A scissor lift's sliding end hangs on a steel rod that crosses an aluminium tray and sticks out through both side walls. Design the track that carries one end of the rod, on the outside of a wall.

Datum: the rod's centre with the lift folded, x in the direction of travel.
- Rod 9.95 mm across, travel 179 mm along x.
- Wall 2.5 mm thick, with a slot 11 mm wide for the rod.
- A washer 12 mm across on the rod's end runs along the track's outer face.
- Load up to 100 N, up or down, anywhere on the travel.
- Wall available from x -19 to 217. It is flat up to 15.5 mm above the rod; below the rod it reaches as far as the track needs.
- Rain and dust, no lubrication. The rod must never touch the metal wall.
- It should be replaceable from outside.

Quantity: 100 a year.

Dry sliding in dust calls for a plastic track, and acetal runs on steel without oil and takes up little water. The strip is routed from 6 mm sheet, which suits a flat part with one long slot and needs no mould.

The slot is 10.3 mm wide, 0.35 more than the rod and narrower than the wall's 11, so the rod bears on plastic only. Its end centres lie at x -1.5 and 200: the rod never meets the folded end, and 21 mm are spare at the other. The round rod touches the slot's flat side only along a line 6 mm long. At 100 N the pressure there peaks, by Hertz, at √(100 / 6 × 3200 / (π × 4.975)) = 58 MPa, with 3200 MPa for acetal's E / (1 − ν²). Acetal yields at about 65 MPa, and a line contact bears some 1.7 times that, 110 MPa, before it dents, so the strip holds.

A long slot leaves two thin rails, so ten M3 screws hold them to the wall, five along each at 51 mm. They stand 10.5 mm off the centre line, where their 5.7 mm heads clear the passing washer by 1.6 mm. The outline, 232 × 30 mm, stays within the wall.

CAD program (FreeCAD, mm):

```python
"""Guide strip."""

import FreeCAD as App
import Part
from FreeCAD import Vector

CLOSE = {3: 3.2, 4: 4.2}  # clearance holes that locate
GUIDE_L, GUIDE_W, GUIDE_T, GUIDE_START, GUIDE_SLOT, GUIDE_TRAVEL = 232, 30, 6, -17, 10.3, (-1.5, 200)
GUIDE_SCREWS = [(-4.5 + 51 * k, y) for k in range(5) for y in (-10.5, 10.5)]

guide = Part.makeBox(GUIDE_L, GUIDE_W, GUIDE_T, Vector(GUIDE_START, -GUIDE_W / 2, 0))
corners = [e for e in guide.Edges if e.BoundBox.ZLength > GUIDE_T / 2]
guide = guide.makeFillet(4, corners)

x0, x1 = GUIDE_TRAVEL
r = GUIDE_SLOT / 2
slot = Part.Wire([
    Part.LineSegment(Vector(x0, -r, 0), Vector(x1, -r, 0)).toShape(),
    Part.Arc(Vector(x1, -r, 0), Vector(x1 + r, 0, 0), Vector(x1, r, 0)).toShape(),
    Part.LineSegment(Vector(x1, r, 0), Vector(x0, r, 0)).toShape(),
    Part.Arc(Vector(x0, r, 0), Vector(x0 - r, 0, 0), Vector(x0, -r, 0)).toShape(),
])
guide = guide.cut(Part.Face(slot).extrude(Vector(0, 0, GUIDE_T)))

for x, y in GUIDE_SCREWS:
    guide = guide.cut(Part.makeCylinder(CLOSE[3] / 2, GUIDE_T, Vector(x, y, 0)))

result = guide
Part.show(result)
```
